The upper end of a gas-pressurised strut damper needs a closure that also hangs the damper from the car. Heights are from the damper tube's end face, upward.

- Tube: 40 mm outside; M36 x 1 to -12, then a cone down to a 34 mm bore at -16.
- Nitrogen at 25 bar lies between this part and a floating piston whose top stands at -54. It needs at least 43 cm³.
- Filling: through a bought rubber pellet, 7 x 5 mm, under a hollow M8 x 1 screw.
- Mount: a 20 mm sleeve stands at +32. The bearing's centre is at +62, and an M14 x 1.5 nut seats at +73 and is 17 mm high.
- A spring ring with a 52 mm bore passes round it.
- Loads at the bearing: 1,800 N sideways, 3,300 N pull.
- Tightened to 150 Nm; 800 a year.

I turn plug, head and stem in one from 42CrMo4 bar, so that no joint between them carries the side load. The 14 mm stem bends over 30 mm above the head: 54 Nm, or 203 MPa even if the clamped mount gave no help. Its last 26 mm is threaded.

Below a 22 mm plug the bore leaves only 29 cm³ for gas. A 25 mm hole, drilled 36 mm deep from below, adds 19 and brings it to 48. The plug's O-ring groove has a 30.8 mm root, which squeezes a 2 mm cord by a fifth.

The head is 48 mm across and clears the spring ring by 2 mm all round. The gas screw enters its side at +22, where a 4 mm hole reaches the gas room. Four 6 mm holes in the top take a peg socket for the 150 Nm, and a 6 mm hexagon in the stem's end holds it while the nut is tightened. The steel is blackened.

CAD program (CadQuery, mm):

```python
"""Top cap."""

import math

import cadquery as cq

EDGE = 0.5  # chamfer on turned edges
PLAY = 0.05  # running and slip fits, off the shaft
FINE = 1  # pitch of the damper's threads, all put in with thread locker
RELIEF_W = 2
RELIEF_CUT = 1.4
TUBE_BORE = 34
TUBE_THREAD = 36
PLUG_THREAD_L, PLUG_L = 11, 22  # the plug inside the tube: to the end of its thread, and in all
RING_ROOT = 30.8
RING_W = 2.7
RING_IN = 4
CAP_D, CAP_H, WAIST_Z, WAIST_R, WAIST_DEPTH = 48, 32, 9, 4, 2
PEGS, PEG_DEPTH = 4, 6  # holes for a peg socket; the tube is held in a split clamp
CAP_PEG_D = 6
CAP_PEG_R = 17
STEM_D = 14
STEM_L = 61
STEM_THREAD_L, KEY_AF, KEY_DEPTH = 26, 6, 7  # an ISO 2936 key holds the stem
GAS_ROOM_D, GAS_ROOM_L, GAS_WAY_D = 25, 36, 4
GAS_SCREW_D = 8
GAS_TAP = 10
GAS_SEAT = 14
GAS_Z = 22
GAS_ANGLE = 225


def section(*corners):
    """Half section to revolve, from (diameter, height) corners."""
    return cq.Workplane("XZ").polyline([(d / 2, z) for d, z in corners]).close()


def circles(piece, *rims):
    """The circular edges at (diameter, height)."""
    return piece.edges("%CIRCLE").filter(
        lambda e: any(abs(2 * e.radius() - d) + abs(e.Center().z - z) < 1e-3 for d, z in rims)
    )


def bevel(piece, size, *rims):
    return circles(piece, *rims).chamfer(size)


def drilled(d, depth):
    """What a 118 degree drill takes out below z = 0."""
    return section((0, 0), (d, 0), (d, -depth), (0, -depth - 0.3 * d)).revolve(360, (0, 0, 0), (0, 1, 0))


tip = CAP_H + STEM_L
plug_d = TUBE_BORE - 2 * PLAY
ring_z = RING_IN - PLUG_L - RING_W / 2

cap = section(
    (0, -PLUG_L),
    (plug_d, -PLUG_L),
    (plug_d, ring_z),
    (RING_ROOT, ring_z),
    (RING_ROOT, ring_z + RING_W),
    (plug_d, ring_z + RING_W),
    (plug_d, -PLUG_THREAD_L),
    (TUBE_THREAD, -PLUG_THREAD_L),
    (TUBE_THREAD, -RELIEF_W),
    (TUBE_THREAD - RELIEF_CUT, -RELIEF_W),
    (TUBE_THREAD - RELIEF_CUT, 0),
    (CAP_D, 0),
    (CAP_D, CAP_H),
    (STEM_D - PLAY, CAP_H),
    (STEM_D - PLAY, tip - STEM_THREAD_L),
    (STEM_D, tip - STEM_THREAD_L),
    (STEM_D, tip),
    (0, tip),
).revolve(360, (0, 0, 0), (0, 1, 0))

waist = cq.Solid.makeTorus(
    CAP_D / 2 + WAIST_R - WAIST_DEPTH, WAIST_R, cq.Vector(0, 0, WAIST_Z), cq.Vector(0, 0, 1)
)
cap = cap.cut(cq.Workplane(obj=waist))
cap = bevel(cap, 2 * EDGE, (CAP_D, 0), (CAP_D, CAP_H), (STEM_D, tip))
cap = bevel(cap, EDGE, (plug_d, -PLUG_L), (TUBE_THREAD, -PLUG_THREAD_L))

gas_room = drilled(GAS_ROOM_D, GAS_ROOM_L).rotate((0, 0, 0), (1, 0, 0), 180).translate((0, 0, -PLUG_L))
cap = cap.cut(gas_room)

gas_port = (
    drilled(GAS_SCREW_D - FINE, GAS_SEAT)
    .union(cq.Workplane("XY").circle(GAS_SCREW_D / 2).extrude(-GAS_TAP))
    .union(drilled(GAS_WAY_D, CAP_D / 2))
    .rotate((0, 0, 0), (0, 1, 0), 90)
    .translate((CAP_D / 2, 0, GAS_Z))
    .rotate((0, 0, 0), (0, 0, 1), GAS_ANGLE)
)
cap = cap.cut(gas_port)

peg_hole = drilled(CAP_PEG_D, PEG_DEPTH).val()
pegs = (
    cq.Workplane("XY", origin=(0, 0, CAP_H))
    .polarArray(CAP_PEG_R, 0, 360, PEGS)
    .eachpoint(lambda loc: peg_hole.moved(loc), useLocalCoordinates=True)
)
cap = cap.cut(pegs)

cap = cap.cut(drilled(KEY_AF, KEY_DEPTH).translate((0, 0, tip)))
key = (
    cq.Workplane("XY", origin=(0, 0, tip))
    .polygon(6, KEY_AF / math.cos(math.pi / 6))
    .extrude(-KEY_DEPTH)
)
result = cap.cut(key)
```
